An operator turns this wheel with one hand to feed a large drill slowly, which takes up to about 5 N m. It sits on a 14 mm shaft that stands 44 mm out from the face of a 48 mm dial, the datum, with a flat 8 long, centred 22 out and 6 from the axis. The machine's head lies close by: its side wall runs parallel to the shaft, 31 from the axis, and ends in a front face 16 beyond the datum, and the hand must clear both; 300 a year.

At 5 N m a rim centred 44 mm from the axis asks for 114 N, about as much as one hand should give for a while, so the wheel is 100 across. It then reaches 50 mm from the axis, past the head's side wall at 31. A flat wheel would strike it.

The rim is therefore carried forward. Its middle lies 46 from the dial and its back at 40, which leaves 24 mm for fingers in front of the head. Three spokes slope out to it from a slim hub, 28 in diameter at its front and 26 where it meets the dial.

This dished shape is easiest to cast, and aluminium keeps it light. Sand moulds suit the volume. The pattern has to draw from a two-part mould, so the hub narrows evenly toward the dial, by 1.4 degrees a side. A foot 40 across at the dial would stand out 7 mm all round and trap sand under the spokes, and a straight neck would have no draft. The rim is a round 12 mm section, comfortable to grip. Only the hub's back, its bore and one M6 hole are machined. The set screw in that hole stands on the shaft's flat.

The part in OpenSCAD (millimetres):

```openscad
// Fine handwheel.

$fn = 96;

WHEEL_BORE = 14;
FINE_WHEEL_D = 100;
FINE_WHEEL_HUB = 44;

RIM_SECTION_R = 6;
RIM_R = FINE_WHEEL_D / 2 - RIM_SECTION_R;
HUB_FRONT_R = 14;
HUB_BACK_R = 13;   // narrower at the dial, so that the pattern draws
HUB_TOP_FILLET = 3;
SPOKE_W = 10;
SPOKE_EDGE = 2;
SPOKE_ROOT = 8;    // buried in the hub
SET_SCREW_D = 6;
eps = 0.01;

function arc(centre, r, from, to, steps) =
    [for (i = [0 : steps])
        let (a = from + (to - from) * i / steps)
        centre + r * [cos(a), sin(a)]];

// Height at radius x on the line through two (radius, z) points.
function height_at(x, p, q) = p[1] + (x - p[0]) * (q[1] - p[1]) / (q[0] - p[0]);

module hub() {
    rotate_extrude()
        polygon(concat(
            [[0, 0], [HUB_BACK_R, 0]],
            arc([HUB_FRONT_R - HUB_TOP_FILLET, FINE_WHEEL_HUB - HUB_TOP_FILLET],
                HUB_TOP_FILLET, 0, 90, 16),
            [[0, FINE_WHEEL_HUB]]
        ));
}

module rim() {
    translate([0, 0, FINE_WHEEL_HUB + 2])
        rotate_extrude($fn = 144)
            translate([RIM_R, 0])
                circle(RIM_SECTION_R, $fn = 48);
}

module spoke_outline() {
    low = [[10, FINE_WHEEL_HUB - 14], [RIM_R, FINE_WHEEL_HUB - 1]];
    high = [[10, FINE_WHEEL_HUB - 5], [RIM_R, FINE_WHEEL_HUB + 5]];
    polygon([
        [SPOKE_ROOT, height_at(SPOKE_ROOT, low[0], low[1])],
        low[1],
        high[1],
        [SPOKE_ROOT, height_at(SPOKE_ROOT, high[0], high[1])]
    ]);
}

// Both sides of the spoke are rounded.
module spoke() {
    rotate([90, 0, 0])
        hull()
            for (a = [0 : 7.5 : 90])
                linear_extrude(height = SPOKE_W - 2 * SPOKE_EDGE * (1 - sin(a)), center = true)
                    offset(delta = -SPOKE_EDGE * (1 - cos(a)))
                        spoke_outline();
}

difference() {
    union() {
        hub();
        rim();
        for (a = [60, 180, 300])
            rotate([0, 0, a])
                spoke();
    }
    translate([0, 0, -eps])
        cylinder(d = WHEEL_BORE, h = FINE_WHEEL_HUB + 2 * eps);
    translate([0, 0, FINE_WHEEL_HUB / 2])
        rotate([0, 90, 0])
            cylinder(d = SET_SCREW_D, h = 14);
}
```
